Samples 28 to 42 mm across are too small for our spin coater's vacuum chuck. We want something that a gloved user pushes onto the chuck, without tools, to hold them.

The chuck's face is 45 mm across, and its side is straight for 12 mm below the face. Suction of 55 kPa comes up a 2 mm port in the middle. A soft O-ring of 40 mm mean diameter stands 0.35 mm proud of the face and can seal against whatever lies flat on it.

The heaviest sample is silicon, 42 mm square and 0.525 mm thick. Laid 1 mm off centre at 10,000 rpm, it pulls sideways with 2.4 N. The smallest may lie 1 mm off centre too and must still seal. Without suction, the piece must stay on the chuck by itself.

Photoresist, acetone, isopropanol and water run over it. Each machine gets one, so 150 a year.

A cap over the chuck, narrowing its suction to a smaller ring, needs no hub or screw of its own. I turn it from polypropylene, which bears the solvents.

The smallest sample sets the ring. A 22 x 1.5 mm O-ring on a 22.2 mm seat is 25.2 mm outside, or 12.6 mm in radius; a 28 mm sample lying 1 mm off still reaches 13 mm. Suction holds it with 441 mm² x 0.055 = 24 N. Friction of 0.2 gives 4.8 N, twice the 2.4 N needed. The groove is 1.2 mm deep, so the ring stands 0.3 mm proud.

The socket is 45.15 mm wide and 10 mm deep, with a tapered mouth. In its wall a groove 46.75 mm across leaves 0.875 mm for a 1 mm O-ring, which grips and centres the cap on the chuck. The socket's flat roof seals on the chuck's own ring.

The sample lies on a 29 mm nose, 4 mm above the shoulder, so liquid leaves the edge of a large one well away from the port.

The model, in CadQuery:

```python
"""Large adapter."""

import cadquery as cq

LEAD_IN = 0.5
GROOVE_WIDE, GROOVE_DEEP = 1.25, 0.8  # an O-ring's groove in a face, in cords
CHUCK_D = 45
ADAPTER_D, ADAPTER_SOCKET, ADAPTER_ROOF, ADAPTER_H, ADAPTER_PLAY = 52, 10, 3, 17, 0.15
ADAPTER_EDGE, ADAPTER_LEAD, ADAPTER_LEAD_L = 1, 0.7, 2
GRIP_RING_H = 4
GRIP_GROOVE_D = 46.75
GRIP_GROOVE_W = 1.5
ADAPTERS = {"small": (3.5, 1, 7.5, 1.5), "medium": (8, 1.5, 15, 2), "large": (22, 1.5, 29, 2)}  # ring bore, cord, nose, port
RING_STRETCH = 0.2  # its seat is so much larger than the ring's bore


def adapter(bore, cord, nose, port):
    """A cap that is pushed over the chuck, grips it with an O-ring of its own and narrows the suction to a smaller ring."""
    socket = (CHUCK_D + ADAPTER_PLAY) / 2
    cap = (
        cq.Workplane("XY")
        .circle(ADAPTER_D / 2)
        .extrude(ADAPTER_SOCKET + ADAPTER_ROOF)
        .faces(">Z").edges().chamfer(ADAPTER_EDGE)
        .faces("<Z").edges().chamfer(LEAD_IN)
    )
    cap = cap.union(cq.Workplane("XY").circle(nose / 2).extrude(ADAPTER_H))

    chuck = (
        cq.Workplane("XZ")
        .polyline([
            (0, 0),
            (socket + ADAPTER_LEAD, 0),
            (socket, ADAPTER_LEAD_L),
            (socket, ADAPTER_SOCKET),
            (0, ADAPTER_SOCKET),
        ])
        .close()
        .revolve(360, (0, 0), (0, 1))
    )
    grip_groove = (
        cq.Workplane("XY", origin=(0, 0, GRIP_RING_H - GRIP_GROOVE_W / 2))
        .circle(GRIP_GROOVE_D / 2)
        .extrude(GRIP_GROOVE_W)
    )
    port_hole = cq.Workplane("XY").circle(port / 2).extrude(ADAPTER_H)
    ring_groove = (
        cq.Workplane("XY", origin=(0, 0, ADAPTER_H))
        .circle((bore + RING_STRETCH) / 2 + GROOVE_WIDE * cord)
        .circle((bore + RING_STRETCH) / 2)
        .extrude(-GROOVE_DEEP * cord)
    )
    return cap.cut(chuck).cut(grip_groove).cut(port_hole).cut(ring_groove)


result = adapter(*ADAPTERS["large"])
```
